This part closes the output end of a 44 mm square joint module in a small robot's arm, and is one of the points by which the module is held. Depths are from its outer face, positions from the module's axis.
- Output bearing 25 x 41 x 8, from 1 to 9 deep. Its outer ring must be clamped; everything inside 30 mm diameter turns.
- Housing: a 40.96 mm spigot reaches up to the bearing at 9 deep; the housing's shoulder is at 11.2.
- Four M2 tie screws come from the front at (19, 13.5) and every quarter turn from there.
- Links lie on two opposite sides: M2.5 screws 4 deep, 17 either side of the axis. The elbow's link has only one of these sides, with two screws; the shoulder roll's has both, with one screw in each.
- A sleeve is held on the other two sides: M2 screws 7.5 deep, 17 either side.
- Peak output torque 10 N m, half of it held here.
- Dry rooms. 1,600 a year.

The cover has to clamp a bearing and hold a joint inside a 44 mm square, so I mill it from 6061-T6, 11 mm thick. The 41 mm seat is bored in the same setting as the outline. A 1 mm lip of 36 mm bore stops the outer ring and clears everything that turns.

The cover ends 0.2 mm short of the housing's shoulder. The tie screws therefore pull the lip and the spigot against the ring, not cover against housing.

The seat leaves only 1.5 mm of wall at the middle of each side, so all threads go into the corners, 6.5 mm deep. There the M2.5 and M2 holes cross in plan. Their different depths from the face leave 1.25 mm of metal between them. Half of 10 N m over four screws at 27.8 mm radius is 45 N each. The elbow's two screws sit 34 mm apart in one side, so one of them is pulled with 5000 / 34 = 147 N. The shoulder roll's two, 44 mm apart across the cover, take 5000 / 44 = 114 N each. All of this is light for M2.5. The tie screws' heads are sunk 2.2 mm, below the face.

CAD program (FreeCAD, mm):

```python
"""Arm front cover. z runs from the module's rear face toward the output; the outer face is at z = 41, and depths count back from there."""

import math
import FreeCAD as App
import Part
from FreeCAD import Vector

CLEAR = {1.6: 1.8, 2: 2.2, 2.5: 2.7, 3: 3.2}  # close clearance holes
CAP_HEAD = {1.6: 3, 2: 3.8, 2.5: 4.5, 3: 5.5}
LEAD_IN = 0.3
END_PLAY = 0.3
CARRIER_T = 2
CASE_R = 3
SLEEVE_HOLES = (2, 7.5, 6.5)  # in an arm module's front cover, for the upper arm's cover: thread, from the front face, and depth

side, length, front = 44, 41, 11
gears_z, widths = 21.5, (2.5, 4)
bearing, collar = (25, 41, 8), 0.7
tie, tie_at = 2, (19, 13.5)
screw, across, row, deep = 2.5, 17, 4, 6.5

# what follows from them
half = side / 2
first_z = gears_z + 0.4
carrier_z = first_z + widths[0] + END_PLAY
second_z = carrier_z + CARRIER_T + END_PLAY
flange_z = second_z + widths[1] + END_PLAY
bearing_z = flange_z + collar
retainer_z = bearing_z + bearing[2]
front_z = length - front
a, b = tie_at
ties = [(a, b), (-b, a), (-a, -b), (b, -a)]


def both(v):
    return (-v, v)


def drill(at, way, d, depth):
    """A hole from a point along way, ending in the drill's point."""
    hole = Part.makeCylinder(d / 2, depth, at, way)
    point = Part.makeCone(d / 2, 0, 0.18 * d, at + way * depth, way)
    return hole.fuse(point)


def race(bearing):
    """Outside of the inner ring and bore of the outer ring."""
    bore, od, _ = bearing
    return bore + 0.33 * (od - bore), od - 0.33 * (od - bore)


cover = Part.makeBox(side, side, front, Vector(-half, -half, front_z))
cover = cover.makeFillet(CASE_R, [e for e in cover.Edges if abs(e.Length - front) < 1e-6])

seat, lip, end = bearing[1] / 2, math.ceil(race(bearing)[1]) / 2, retainer_z
cover = cover.cut(Part.makeCone(seat + LEAD_IN, seat, LEAD_IN, Vector(0, 0, front_z)))
cover = cover.cut(Part.makeCylinder(seat, end - front_z - LEAD_IN, Vector(0, 0, front_z + LEAD_IN)))
cover = cover.cut(Part.makeCylinder(lip, length - end, Vector(0, 0, end)))

holes = []
for x, y in ties:
    head = tie + 0.2
    holes.append(Part.makeCylinder(CLEAR[tie] / 2, length, Vector(x, y, 0)))
    holes.append(Part.makeCylinder((CAP_HEAD[tie] + 0.2) / 2, head, Vector(x, y, length - head)))

# Tapped holes in two opposite sides of a cover, by which the links hold the module.
for s in both(1):
    for y in both(across):
        holes.append(drill(Vector(s * half, y, length - row), Vector(-s, 0, 0), screw, deep))

d, sleeve_row, depth = SLEEVE_HOLES
for s in both(1):
    for x in both(across):
        holes.append(drill(Vector(x, s * half, length - sleeve_row), Vector(0, -s, 0), d, depth))

for hole in holes:
    cover = cover.cut(hole)

result = cover.removeSplitter()
Part.show(result)
```
